- A stainless tube, 35 mm outside, passes upright through a close hole in an aluminium cross bar. This part stops it from sliding down through the bar.
- Datum: the tube's axis and the bar's flat top face.
- The bar's hole is 35.4 mm with a 0.5 mm chamfer at the top. The flat reaches 24 mm from the axis on its narrowest side.
- Axial load at the worst: 2,700 N downward, from half the weight carried and half the pull of a stalled tilt drive.
- The tube never has to come free of this part.
- Wiped with disinfectant; the area stays visible.
- Quantity: 600 a year.

Grip screws alone could creep under 2,700 N, so the tube gets a positive shoulder: a ring welded round it that rests on the bar.

The ring is sawn from 42 × 4 mm stock tube and bored to 35.4 mm, which leaves a 3.3 mm wall and 0.4 mm of play to slide it into place. Its 21 mm radius stays inside the 24 mm flat. Outside the hole's chamfer it bears on about 345 mm², so the aluminium sees 2,700 / 345 = 7.8 MPa.

A height of 6 mm leaves room for a weld on the side away from the bar, so the bearing face stays flat. The ring is stainless 304 like its tube. The two weld without a coating to burn, and polish together.

The part in CadQuery (millimetres):

```python
"""Spine collar. Welded to the spine tube, which hangs on the pivot bar by it."""

import cadquery as cq

SLIDING_PLAY = 0.4
OUTER_D = 35
COLLAR = (42, 6)


def sleeve_wall(d, rod, play=SLIDING_PLAY):
    """What is left of a wall when the bore has been sized."""
    return round((d - rod - play) / 2, 2)


d = COLLAR[0]
wall = sleeve_wall(COLLAR[0], OUTER_D)
z0 = 0
z1 = COLLAR[1]

result = (
    cq.Workplane("XY")
    .workplane(offset=z0)
    .circle(d / 2)
    .circle(d / 2 - wall)
    .extrude(z1 - z0)
)
```
